- Holds the pilot's camera on the nose of a drone, and lets its tilt be set on the ground.
- Datum: a point on the nose's flat front face, midway between two 3.4 mm holes that are 48 mm apart on a level line.
- The camera weighs 95 g. It has a lug 20.8 mm wide and 12 mm high, with a cross hole for an M4 screw, 16 mm in front of the face. Its body begins 26 mm in front and is 80 mm wide.
- The M4 screw is 35 mm long, with a lock nut.
- The camera's lead leaves the nose through a grommet 18 mm across, centred 23 mm below the datum.
- The tilt must hold against rotor vibration.
- Outdoors, wet, 0 to 40 °C.
- 1,000 a year.

Tilt that is set by hand and then stays put suggests a clamped fork: two ears beside the lug, drawn together by the M4 screw. The ears are 4.4 mm thick at the root and stand just under 21 mm apart at the screw, so they touch the lug almost at once and a small bend clamps it.

They end 22.5 mm from the face with rounded corners. That keeps them clear of the camera's body, which begins at 26 mm, as it tilts.

The back is a 3 mm plate with a hole at each side for the nose's screws. It reaches 13 mm down, 1 mm short of the grommet, and widens toward the top.

I mould it in glass-filled nylon, which is stiff, doesn't corrode and bends a little without cracking. The parting lies at the back, and plate and ears taper away from it. Only the cross hole lies across the pull. It is drilled through both ears at once, so they line up.

CAD program (CadQuery, mm):

```python
"""Camera bracket."""

import cadquery as cq

CAMERA_SCREW_X = 24
CAMERA_OUT = 16
CAMERA_HOLE = 4.3

plate = (
    cq.Sketch()
    .polygon([(24, -13), (33, 9), (-33, 9), (-24, -13), (24, -13)])
    .vertices("<Y")
    .fillet(3)
    .reset()
    .vertices(">Y")
    .fillet(6)
    .reset()
)
ear_side = (
    cq.Sketch()
    .polygon([
        (0, -7.5),
        (0, 7.5),
        (-CAMERA_OUT - 6.5, 6.5),
        (-CAMERA_OUT - 6.5, -6.5),
        (0, -7.5),
    ])
    .vertices("<X")
    .fillet(6)
    .reset()
)

bracket = cq.Workplane("XZ").placeSketch(plate).extrude(3, taper=1)

ears = (
    cq.Workplane("XZ", origin=(0, -2, 0))
    .pushPoints([(-12.5, 0), (12.5, 0)])
    .rect(4.4, 16)
    .extrude(CAMERA_OUT + 5, taper=0.5)
    .intersect(cq.Workplane("YZ").placeSketch(ear_side).extrude(20, both=True))
)
bracket = bracket.union(ears)

screw_holes = (
    cq.Workplane("XZ")
    .pushPoints([(-CAMERA_SCREW_X, 0), (CAMERA_SCREW_X, 0)])
    .circle(3.4 / 2)
    .extrude(3)
)
camera_hole = (
    cq.Workplane("YZ", origin=(0, -CAMERA_OUT, 0))
    .circle(CAMERA_HOLE / 2)
    .extrude(20, both=True)
)

result = bracket.cut(screw_holes).cut(camera_hole)
```
